Design the cheek that holds one side of a small drone's camera; a frame has two, so 4,000 a year.

It stands upright between two decks, each 2 mm thick, with 35 mm between them. Each deck has a round-ended slot for it, 7.3 × 1.7 mm. Take the slots' centre at mid-height as datum. A pillar of 5.6 mm diameter stands 11.5 mm ahead, so stay within 8.5 mm forward.

The camera is held by M2 screws from the side. Its pivot screw belongs 2 mm ahead of the datum and 1 mm above it. A second screw, 5.8 mm from the pivot, locks the tilt: it starts 10° behind vertical and swings back by 45°.

The decks are screwed to pillars exactly 35 mm long. The camera must not rattle, as any play shows in the picture.

Play is the enemy here, so the cheek is clamped as well as located. Its shoulders are 35.1 mm high, 0.1 mm more than the pillars, and the decks pinch them when screwed down. The tabs are 6.5 mm wide and 1.5 mm thick. Where their corners meet the slot's round ends there is only 6.4 mm, so they wedge by 0.05 mm at each end. A 0.4 mm chamfer starts them.

A round cutter would leave a fillet beside each tab and hold the shoulder off the deck. Half-round reliefs of 2 mm diameter remove it.

The plate is 1.5 mm phenolic laminate, drilled and routed: light, and stiff enough at 15.5 mm wide. That width ends 7.75 mm ahead of the datum, short of the pillar.

The pivot hole is 2.1 mm, and the curved slot of the same width runs round it at 5.8 mm radius through 45°. Three more 2.1 mm holes lie around the pivot.

The part in FreeCAD (millimetres):

```python
"""Side plate. A camera cheek, lying flat: x is forward, y is up."""

import math

import FreeCAD as App
import Part
from FreeCAD import Vector

DECK_T = 2
CHEEK_T = 1.5
LONG_PILLAR = 35
CHEEK_W = 15.5
CHEEK_NIP = 0.1  # the shoulders stand so much higher than the pillars, and the deck screws clamp them
TAB_W, TAB_RELIEF_D, TAB_LEAD_IN = 6.5, 2, 0.4  # the tab's four edges wedge in the round ends of its slot
CAMERA_HOLE_D = 2.1  # for the camera's M2 screws
CAMERA_HOLES = [(4.5, 4), (2, 1), (4.5, -2), (-0.5, -2)]  # from the cheek's middle; the curved slot runs about the second
TILT_SLOT_R, TILT_SLOT_FROM, TILT_SLOT_ARC = 5.8, 100, 45


def polar(center, radius, angle):
    a = math.radians(angle)
    return center + Vector(radius * math.cos(a), radius * math.sin(a), 0)


height = LONG_PILLAR + CHEEK_NIP

# a quarter of the outline, mirrored both ways
x_tab, y_tab = TAB_W / 2, LONG_PILLAR / 2 + DECK_T
x_cheek, y_cheek = CHEEK_W / 2, height / 2
relief_start = Vector(x_tab + TAB_RELIEF_D, y_cheek, 0)
relief_mid = Vector(x_tab + TAB_RELIEF_D / 2, y_cheek - TAB_RELIEF_D / 2, 0)
relief_end = Vector(x_tab, y_cheek, 0)
cheek_side = Part.makePolygon([
    Vector(0, 0, 0),
    Vector(x_cheek, 0, 0),
    Vector(x_cheek, y_cheek, 0),
    relief_start,
])
relief = Part.Arc(relief_start, relief_mid, relief_end).toShape()
tab_side = Part.makePolygon([
    relief_end,
    Vector(x_tab, y_tab - TAB_LEAD_IN, 0),
    Vector(x_tab - TAB_LEAD_IN, y_tab, 0),
    Vector(0, y_tab, 0),
    Vector(0, 0, 0),
])
outline = Part.Wire(cheek_side.Edges + [relief] + tab_side.Edges)
quarter = Part.Face(outline).extrude(Vector(0, 0, CHEEK_T))
half = quarter.fuse(quarter.mirror(Vector(0, 0, 0), Vector(1, 0, 0)))
plate = half.fuse(half.mirror(Vector(0, 0, 0), Vector(0, 1, 0))).removeSplitter()

# the curved slot
pivot = Vector(*CAMERA_HOLES[1], 0)
slot_r = CAMERA_HOLE_D / 2
slot_to = TILT_SLOT_FROM + TILT_SLOT_ARC
slot_mid = TILT_SLOT_FROM + TILT_SLOT_ARC / 2
outer_start = polar(pivot, TILT_SLOT_R + slot_r, TILT_SLOT_FROM)
outer_end = polar(pivot, TILT_SLOT_R + slot_r, slot_to)
inner_start = polar(pivot, TILT_SLOT_R - slot_r, TILT_SLOT_FROM)
inner_end = polar(pivot, TILT_SLOT_R - slot_r, slot_to)
start_tip = polar(polar(pivot, TILT_SLOT_R, TILT_SLOT_FROM), slot_r, TILT_SLOT_FROM - 90)
end_tip = polar(polar(pivot, TILT_SLOT_R, slot_to), slot_r, slot_to + 90)
path = Part.Wire([
    Part.Arc(outer_start, polar(pivot, TILT_SLOT_R + slot_r, slot_mid), outer_end).toShape(),
    Part.Arc(outer_end, end_tip, inner_end).toShape(),
    Part.Arc(inner_end, polar(pivot, TILT_SLOT_R - slot_r, slot_mid), inner_start).toShape(),
    Part.Arc(inner_start, start_tip, outer_start).toShape(),
])
plate = plate.cut(Part.Face(path).extrude(Vector(0, 0, CHEEK_T)))

for x, y in CAMERA_HOLES:
    plate = plate.cut(Part.makeCylinder(CAMERA_HOLE_D / 2, CHEEK_T, Vector(x, y, 0)))

result = plate
Part.show(result)
```
